This part closes the back of a robot arm's geared joint and holds its motor. Distances run backward from the rear face of the fixed gear ring.

- Gear ring: 85 mm outside, 10 mm thick, with twelve M4 clearance holes on a 75 mm circle. Matching threads lie in the gear housing ahead of it.
- Flexspline: a thin toothed cup, about 63 mm across, that turns inside the gear ring and ends flush with its rear face. It must not rub.
- Grease baffle: a disc 61.5 mm across, at 5.7 to 8.7.
- Stator: 60 mm diameter, at 13.2 to 31.2; its windings reach 4 mm past each end. The air gap to the rotor is 0.6 mm.
- Rotor bearing: 8 × 16 × 5 mm, starting at 36.2, with 0.15 mm of end play. The 8 mm shaft runs on through it to the brake.
- Brake: 52 mm across, seated at 43.2, with three M3 screws on a 44 mm circle.
- Motor and sensor leads pass to the back.
- Motor torque: 2 N m peak. The stator's heat must get out.
- The joint passes through a 92.8 mm hole. Four a year.

Concentricity decides this part, because the air gap is only 0.6 mm. It is turned from 6061 aluminium, with the gear ring's register, stator bore and bearing seat cut in one set-up. Aluminium also carries heat away from the stator.

A 3 mm deep skirt fits over the 85 mm gear ring. The 92 mm flange is 6 mm thick, and twelve M4 screws clamp it and the ring to the gear housing. Behind it the body narrows to 66 mm, which leaves 1 mm beside the 7 mm screw heads.

The stator enters from the front, is bonded in a 60.05 mm bore and stops on a 1 mm shoulder. The baffle's seat is wider, 61.55 mm, so the stator passes it. The wall around the stator is about 3 mm.

A 7 mm end wall holds the bearing and takes the brake's three M3 threads. Two 4 mm holes pass the leads. The bearing seat is 5.15 mm deep, which gives the end play.

CAD program (build123d, mm):

```python
"""Large motor housing.

z runs backward from the joint's output face: the gear ring's rear face lies at z = 56.8, and the wave generator's back at z = 62.
"""

import math
from collections import namedtuple
from functools import cache
from build123d import *

Drive = namedtuple("Drive", "name od ring_pcd m spline_d spline_w spline_pcd cup_l cup_d boss pilot boss_pcd cup_m pin_pcd shaft key hub_d hub_h stator gap rotor")
LARGE = Drive("Large", 92, 78, 4, 85, 10, 75, 21.8, 63.5, 40, 20, 30, 6, 34, 11, 4, 25, 5.2, 60, 43, 33)
OUTPUT_T = 11
CROSS_ROLLER = (40, 65, 10)
TAIL_BEARING = (8, 16, 5)
GREASE_SEAL = (14, 22, 3)
CLAMP_T = 4
STACK = 18
MOTOR_FLANGE_T = 6
SPIGOT = 3
CUP_Z = OUTPUT_T + CROSS_ROLLER[2] + CLAMP_T  # the flexspline's boss
BAFFLE_Z, STACK_Z, TAIL_Z, MOTOR_L, END_PLAY = 0.5, 8, 31, 38, 0.15  # from the wave generator's back
BRAKE_PCD = 44
LEAD_R = 22
HALL_ANGLE = 60
CLEARANCE = {2.5: 2.9, 3: 3.4, 4: 4.5, 5: 5.5, 6: 6.6, 8: 9}
RECESS = 2  # of heads under a face that wears
THREAD_PITCH = {2.5: 0.45, 3: 0.5, 4: 0.7, 5: 0.8, 6: 1, 8: 1.25}
DOWN = (0, 0, -1)
Holes = namedtuple("Holes", "kind d depth way points")


def polar(r, degrees):
    return (r * math.cos(math.radians(degrees)), r * math.sin(math.radians(degrees)))


def ring(count, pcd, z, x=0, y=0, start=0):
    return [(x + u, y + v, z) for u, v in (polar(pcd / 2, start + k * 360 / count) for k in range(count))]


def drill_depth(holes):
    """A blind thread is drilled two pitches deeper than it is tapped."""
    return round(holes.depth + 2 * THREAD_PITCH[holes.d], 1) if holes.kind == "blind" else holes.depth


def countersink(kind, d):
    """The mouth for an ISO 10642 head."""
    return round(2.24 * d + 2 * RECESS * (kind == "recessed"), 2)


def turned(profile):
    """The half section through (radius, z) corners; a third number is a corner's chamfer."""
    with BuildSketch(Plane.XZ) as section:
        with BuildLine():
            Polyline(*broken(profile), close=True)
        make_face()
    return section.sketch


def broken(profile):
    corners = []
    for k, (r, z, *edge) in enumerate(profile):
        for other in (profile[k - 1], profile[(k + 1) % len(profile)]) if edge else ():
            run = math.dist((r, z), other[:2])
            corners.append((r + (other[0] - r) * edge[0] / run, z + (other[1] - z) * edge[0] / run))
        corners += [] if edge else [(r, z)]
    return corners


@cache
def hole_shape(kind, d, depth, drilled):
    r = (CLEARANCE[d] if kind in ("clear", "sunk", "recessed") else d) / 2
    wall = [(r, 0), (r, -depth), (0, -depth)]
    if kind in ("sunk", "recessed"):
        wall[:1] = [(countersink(kind, d) / 2, 0), (r, r - countersink(kind, d) / 2)]
    if kind == "blind":
        core = (d - THREAD_PITCH[d]) / 2
        wall[2:] = [(core, -depth), (core, -drilled), (0, -drilled - 0.6 * core)]
    if kind == "socket":
        wall[2:] = [(0, -depth - 0.6 * r)]
    with BuildPart() as tool:
        revolve(turned([(0, 0), *wall]), Axis.Z)
    return tool.part


def mouths(holes):
    return [Plane(point, z_dir=-Vector(holes.way)).location for point in holes.points]


def drill(*patterns):
    for holes in patterns:
        with Locations(*mouths(holes)):
            add(hole_shape(holes.kind, holes.d, holes.depth, drill_depth(holes)), mode=Mode.SUBTRACT)


def spline_z(drive):
    return CUP_Z + drive.cup_l


def generator_back(drive):
    return spline_z(drive) + drive.spline_w + drive.hub_h


def baffle_r(drive):
    return drive.stator / 2 + 0.75


def motor_housing_profile(drive):
    face, back, seat, wide = spline_z(drive) + drive.spline_w, generator_back(drive), TAIL_BEARING[1] + 0.01, TAIL_BEARING[2] + END_PLAY
    bore, body, tail, baffle = drive.stator / 2 + 0.025, drive.stator / 2 + 3, back + TAIL_Z, back + BAFFLE_Z + GREASE_SEAL[2]
    return [(drive.spline_d / 2, face - SPIGOT, 0.5), (drive.od / 2, face - SPIGOT, 0.5), (drive.od / 2, face + MOTOR_FLANGE_T, 0.5), (body, face + MOTOR_FLANGE_T),
            (body, back + MOTOR_L, 0.5), (6, back + MOTOR_L), (6, tail + wide), (seat / 2, tail + wide), (seat / 2, tail, 0.3), (bore - 1, tail),
            (bore - 1, back + STACK_Z + STACK), (bore, back + STACK_Z + STACK), (bore, baffle, 0.3), (baffle_r(drive) + 0.025, baffle), (baffle_r(drive) + 0.025, face + 1, 0.3),
            (drive.cup_d / 2 + 1, face + 1), (drive.cup_d / 2 + 1, face), (drive.spline_d / 2, face)]


def spline_screws(drive):
    return Holes("clear", drive.m, MOTOR_FLANGE_T, DOWN, ring(12, drive.spline_pcd, spline_z(drive) + drive.spline_w + MOTOR_FLANGE_T))


def motor_housing_holes(drive):
    end = generator_back(drive) + MOTOR_L
    return [spline_screws(drive), Holes("tap", 3, MOTOR_L - TAIL_Z, DOWN, ring(3, BRAKE_PCD, end, start=30)),
            Holes("plain", 4, MOTOR_L - TAIL_Z, DOWN, [(-LEAD_R, 0, end), (*polar(LEAD_R, HALL_ANGLE), end)])]


drive = LARGE

with BuildPart() as housing:
    revolve(turned(motor_housing_profile(drive)), Axis.Z)
    drill(*motor_housing_holes(drive))

result = housing.part
```
